This housing carries a servo motor's cooling fan and sends its air forward along the ribs. Sizes in mm from its front edge and the shaft axis, seen from behind.

- Motor: four lugs on the diagonals, seats on radius 90.9, M5 screws at 8.5 mm that stay in when it slides on. The body in front reaches 71 up and down, 70 sideways.
- Fan: 119 square, 38 deep, 114 opening, M4 screws on a 104.8 square, inside the rear end.
- Guard: four M4 clinch nuts on radius 66 (5.4 holes), at top, bottom and sides.
- Fan socket: left side, at 93, on a flat 36 high; 12 hole, M3 clinch nuts 27 apart (4.2 holes).
- Signal connector: upper left diagonal, at 45, 29 across. Its cable runs forward, 17 mm nearer the top; leave 16 mm.

Room: 95 from the axis up and sideways, 240 long. 3,000 a year.

A closed end with long, nearly parallel sides is a cup, so I draw it from a round blank of 1 mm DC01, in three draws. Folded sheet would need seams down the corners.

It is 170 mm high, 163 wide and 192 long. That leaves 13 mm for the air above and below the motor's body and 9 mm beside it. Facets with rounded creases, and a flute along the edges of both sides, stiffen the walls. The diagonals lie 0.1 mm clear of the lugs.

Each side has a sunk flat panel, 57 mm high; the left one seats the fan's socket. Both run the full length, so the punch can draw out.

The four screw slots, 5.5 mm wide, are open at the front edge: loosen the screws and the cowl slides off. The signal connector gets a window 38 mm long, joined to the front edge by an 18 mm slot for its cable. All openings are trimmed or pierced after drawing. Two 2 mm holes sit ahead of the fan's socket.

CAD program (CadQuery, mm):

```python
"""Cowl."""

import math
import cadquery as cq

COWL_SCREW_Z = 8.5
SIGNAL_ANGLE = 135
COWL_LENGTH = 192
COWL_T = 1
COWL_TOP, COWL_TOP_HALF = 85, 35
COWL_SIDE, COWL_SIDE_HALF = 81, 43
COWL_DIAGONAL, COWL_FACET = 92, 17
COWL_FLUTE = (80.3, 37.5)
COWL_RIDGE = (81.4, 32)
COWL_PANEL = (80, 28.5)
COWL_STEP_R = 0.5
COWL_CREASE, COWL_EDGE = 6.5, 6
CABLE_SLOT = (8, 26)  # its two edges, across the corner
SIGNAL_WINDOW_R, SIGNAL_WINDOW_AT = 19, (-1, 43)
SCREW_SLOT = 5.5
INLET_D = 114
FAN_PITCH = 104.8
GRILLE_SCREW_R = 66
FAN_PLUG_Z, FAN_PLUG_PITCH = 93, 27
FAN_PLUG_HOLE_D = 12
SPARE_HOLE_Z, SPARE_HOLE_D = 69.5, 2
CLINCH = {3: (4.2, 6.3, 1.5), 4: (5.4, 7.9, 2)}  # shank, body, height
CORNERS = (45, 135, 225, 315)


def tan(degrees):
    return math.tan(math.radians(degrees))


def polar(r, degrees):
    return r * math.cos(math.radians(degrees)), r * math.sin(math.radians(degrees))


def four(x, y):
    return [(x, y), (-x, y), (-x, -y), (x, -y)]


def outline(points, rounded):
    """A closed outline through the points; rounded gives a radius for the corners of those numbers."""
    sketch = cq.Sketch().polygon([*points, points[0]])
    for k, radius in rounded.items():
        corner = cq.selectors.NearestToPointSelector((*points[k], 0))
        sketch = sketch.reset().vertices(corner).fillet(radius)
    return sketch.reset()


def radial(angle, r, z):
    """The plane that faces outward at that angle round the shaft; its y runs along the shaft."""
    return cq.Plane(origin=(*polar(r, angle), z), xDir=(*polar(1, angle + 90), 0), normal=(*polar(1, angle), 0))


def cowl_outline(inset):
    """Sixteen facets; a flute runs along each edge of the two sides."""
    a, b = ((COWL_DIAGONAL + k * COWL_FACET / 2) / math.sqrt(2) for k in (1, -1))
    quarter = [COWL_RIDGE, COWL_FLUTE, (COWL_SIDE, COWL_SIDE_HALF), (a, b), (b, a), (COWL_TOP_HALF, COWL_TOP)]
    upper = quarter + [(-x, y) for x, y in quarter[::-1]]
    points = upper + [(x, -y) for x, y in upper[::-1]]
    wire = cq.Wire.makePolygon([cq.Vector(x, y, 0) for x, y in points], close=True)
    wire = wire.fillet2D(COWL_CREASE, wire.Vertices())
    return wire.offset2D(-inset)[0] if inset else wire


def cowl_panel(inset):
    """The section of the panel that is sunk into each side, with a 45 degree step at its edges."""
    floor, ridge, half = COWL_PANEL[0] - inset, COWL_RIDGE[0] - inset, COWL_PANEL[1] + inset * tan(22.5)
    edge = [(floor, half), (ridge, half + ridge - floor), (ridge, COWL_RIDGE[1] - 0.8), (ridge + 2, COWL_RIDGE[1] - 0.8)]
    hollow, crest = COWL_STEP_R + inset, COWL_STEP_R + COWL_T - inset
    return outline(edge + [(x, -y) for x, y in edge[::-1]], {0: hollow, 1: crest, 6: crest, 7: hollow})


def cowl_cup(inset=0.0):
    cup = (
        cq.Workplane("XY")
        .add(cowl_outline(inset))
        .toPending()
        .extrude(COWL_LENGTH - inset)
        .faces(">Z")
        .edges()
        .fillet(COWL_EDGE - inset)
    )
    panel = cq.Workplane("XY").placeSketch(cowl_panel(inset)).extrude(COWL_LENGTH)
    for side in (0, 180):
        cup = cup.cut(panel.rotate((0, 0, 0), (0, 0, 1), side))
    return cup


def signal_window():
    """The window round the signal connector and the slot that lets its cable pass: x across the corner, y along the shaft."""
    (x, y), r, (near, far) = SIGNAL_WINDOW_AT, SIGNAL_WINDOW_R, CABLE_SLOT
    points = [(near, -1), (far, -1), (far, y + 1), (x + r * tan(22.5), y + r), (x - r, y + r), (x - r, y - r), (near, y - r)]
    return outline([(-across, along) for across, along in points], {2: 6, 3: r - 4, 4: r - 0.1, 5: r - 0.1, 6: 8})


def screw_slot(angle):
    return (
        cq.Workplane(radial(angle, COWL_DIAGONAL, 0))
        .center(0, COWL_SCREW_Z / 2)
        .slot2D(COWL_SCREW_Z + SCREW_SLOT, SCREW_SLOT, 90)
        .extrude(2 * COWL_T, both=True)
    )


FAN_SCREWS = four(FAN_PITCH / 2, FAN_PITCH / 2)
GRILLE_SCREWS = [polar(GRILLE_SCREW_R, a) for a in (0, 90, 180, 270)]
FAN_PLUG_PLANE = cq.Plane(origin=(-COWL_PANEL[0], 0, FAN_PLUG_Z), xDir=(0, 0, 1), normal=(-1, 0, 0))
FAN_PLUG_SCREWS = [(0, k * FAN_PLUG_PITCH / 2) for k in (1, -1)]
COWL_SIDE_HOLES = [((0, 0), FAN_PLUG_HOLE_D), *((at, CLINCH[3][0]) for at in FAN_PLUG_SCREWS), *(((SPARE_HOLE_Z - FAN_PLUG_Z, y), SPARE_HOLE_D) for _, y in FAN_PLUG_SCREWS)]
COWL_END_PLANE = cq.Plane(origin=(0, 0, COWL_LENGTH), xDir=(1, 0, 0), normal=(0, 0, 1))
COWL_END_HOLES = [((0, 0), INLET_D), *((at, 4.5) for at in FAN_SCREWS), *((at, CLINCH[4][0]) for at in GRILLE_SCREWS)]

part = cowl_cup().cut(cowl_cup(COWL_T))
part = part.cut(cq.Workplane(radial(SIGNAL_ANGLE, COWL_SIDE - 10, 0)).placeSketch(signal_window()).extrude(30))
for angle in CORNERS:
    part = part.cut(screw_slot(angle))
for plane, holes in ((FAN_PLUG_PLANE, COWL_SIDE_HOLES), (COWL_END_PLANE, COWL_END_HOLES)):
    for at, d in holes:
        part = part.cut(cq.Workplane(plane).pushPoints([at]).circle(d / 2).extrude(-2 * COWL_T))

result = part
```
